A soft lithium battery slides in and out just beneath a drone's power board, whose underside bristles with solder pins and screw heads. We need something between them that the pack can slide past. Ten a year.

Datum: the vehicle's middle, x right, y forward, in mm.

- The board covers x ±33, y -66 to 36, with a tail 19 wide that runs back to y = -72.
- Pins stand 0.8 below it. Besides the power sockets' pins at (±3.6, -62), (20.5, -58.5), (25.5, -53.5), (±20, 19.5) and (±20, 24.5), one socket has fixing tabs at (14, -56.5) and (23.5, -47), and another at (±6.75, -68).
- Screw heads, 4 across and 1.6 high, sit at (±13, ±30), (±13, -62) and (±10, ±10).
- The battery's top is 4.4 below the board, and a 1.2 strap crosses it.

A speed controller above the board's central opening needs air from below. The screws must stay within reach of a screwdriver. The guard is glued to the board's underside, since no screw clamps it.

I print this in PETG, which insulates and needs no tool for ten a year. It lies on its smooth skin in the printer, so the face toward the battery comes out flat and no supports are needed.

Height is tight: 4.4 mm less the strap's 1.2 leaves 3.2. The guard is 2.4 mm thick, so 0.8 mm stays free. Of that thickness, 0.8 mm is skin and 1.6 mm is pocket, twice the length of the pins.

The outline follows the board. A rim 1.4 mm wide and two long ribs at x = ±13 bear on it, which keeps the skin from being pressed onto the pins. The right rib would hit the socket's tab at x = 14, so it is interrupted there by a 3.5 mm gap.

Ten through holes of 4.6 mm, with thick rings round them, let a screwdriver in. The 1.6 mm heads end 0.8 mm inside the surface. A 20 mm hole in the middle passes air to the speed controller.

The model, in CadQuery:

```python
"""Board guard. A smooth skin between the battery and the power board's pins and screw heads.
x and y are the vehicle's; z = 0 is the smooth face toward the battery, and the pockets open upward, to the board."""

import math
import cadquery as cq

BOARD_FILLET = 3
STACK_X = 13
STACK_Y = 30
POWER_BOARD_W = 66
POWER_BOARD_REAR = -66
POWER_BOARD_FRONT = 36
POWER_TAIL_W = 19
POWER_TAIL_END = -72
INSIDE_FILLET = 1
BATTERY_SOCKET_Y = -62  # the two rear screws stand level with the battery's socket
BUS_SOCKET = (23, -56)
BUS_ANGLE = 135
GUARD_T, GUARD_SKIN, GUARD_RIB, GUARD_WELL, GUARD_VENT = 2.4, 0.8, 1.4, 4.6, 20
TAB_SPAN, TAB_AHEAD, TAB_ROOM = 13.5, 6, 3.5  # the two soldered fixing tabs of an Amass XT60PW, and the guard's room for each
ESC_HOLES = 20


def polar(r, angle):
    return r * math.cos(math.radians(angle)), r * math.sin(math.radians(angle))


def ring(r, count, start=0):
    return [polar(r, start + 360 * k / count) for k in range(count)]


def corners(x, y, shift=0):
    return [(x, shift + y), (-x, shift + y), (-x, shift - y), (x, shift - y)]


def pair(x, y=0):
    return [(x, y), (-x, y)]


STACK_HOLES = corners(STACK_X, STACK_Y)
TAIL_HOLES = pair(STACK_X, BATTERY_SOCKET_Y)
POWER_HOLES = STACK_HOLES + TAIL_HOLES
BUS_TABS = [(BUS_SOCKET[0] + x + u, BUS_SOCKET[1] + y + v) for x, y in ring(TAB_SPAN / 2, 2, BUS_ANGLE + 90) for u, v in [polar(TAB_AHEAD, BUS_ANGLE)]]
ESC_PATTERN = corners(ESC_HOLES / 2, ESC_HOLES / 2)


def rounded_plate(width, length, y, fillet):
    return cq.Workplane("XY").center(0, y).rect(width, length).extrude(GUARD_T).edges("|Z").fillet(fillet)


def power_plate(inset=0):
    """The power board's outline, drawn in by inset all round, as a plate."""
    board = rounded_plate(
        POWER_BOARD_W - 2 * inset,
        POWER_BOARD_FRONT - POWER_BOARD_REAR - 2 * inset,
        (POWER_BOARD_FRONT + POWER_BOARD_REAR) / 2,
        BOARD_FILLET - inset,
    )
    tail = rounded_plate(POWER_TAIL_W - 2 * inset, -POWER_TAIL_END - 2 * inset, POWER_TAIL_END / 2, BOARD_FILLET - inset)
    return (
        board.union(tail)
        .edges("|Z")
        .filter(lambda e: abs(e.Center().x) < POWER_TAIL_W and abs(e.Center().y - POWER_BOARD_REAR - inset) < 0.1)
        .fillet(INSIDE_FILLET + inset)
    )


wells = POWER_HOLES + ESC_PATTERN
floor = cq.Workplane("XY", origin=(0, 0, GUARD_SKIN))
ribs = (
    floor.pushPoints(pair(STACK_X, (POWER_BOARD_FRONT + POWER_BOARD_REAR) / 2))
    .rect(GUARD_RIB, POWER_BOARD_FRONT - POWER_BOARD_REAR)
    .extrude(GUARD_T)
)
bosses = floor.pushPoints(wells).circle(GUARD_WELL / 2 + GUARD_RIB + 0.6).extrude(GUARD_T)
tabs = floor.pushPoints(BUS_TABS).rect(TAB_ROOM, TAB_ROOM).extrude(GUARD_T)  # the rib stops short of the bus socket's tab
pockets = power_plate(GUARD_RIB).translate((0, 0, GUARD_SKIN)).cut(ribs).cut(bosses).union(tabs)

vent = cq.Workplane("XY").circle(GUARD_VENT / 2).extrude(GUARD_T)
holes = cq.Workplane("XY").pushPoints(wells).circle(GUARD_WELL / 2).extrude(GUARD_T)

result = power_plate().cut(pockets).cut(vent).cut(holes)
```
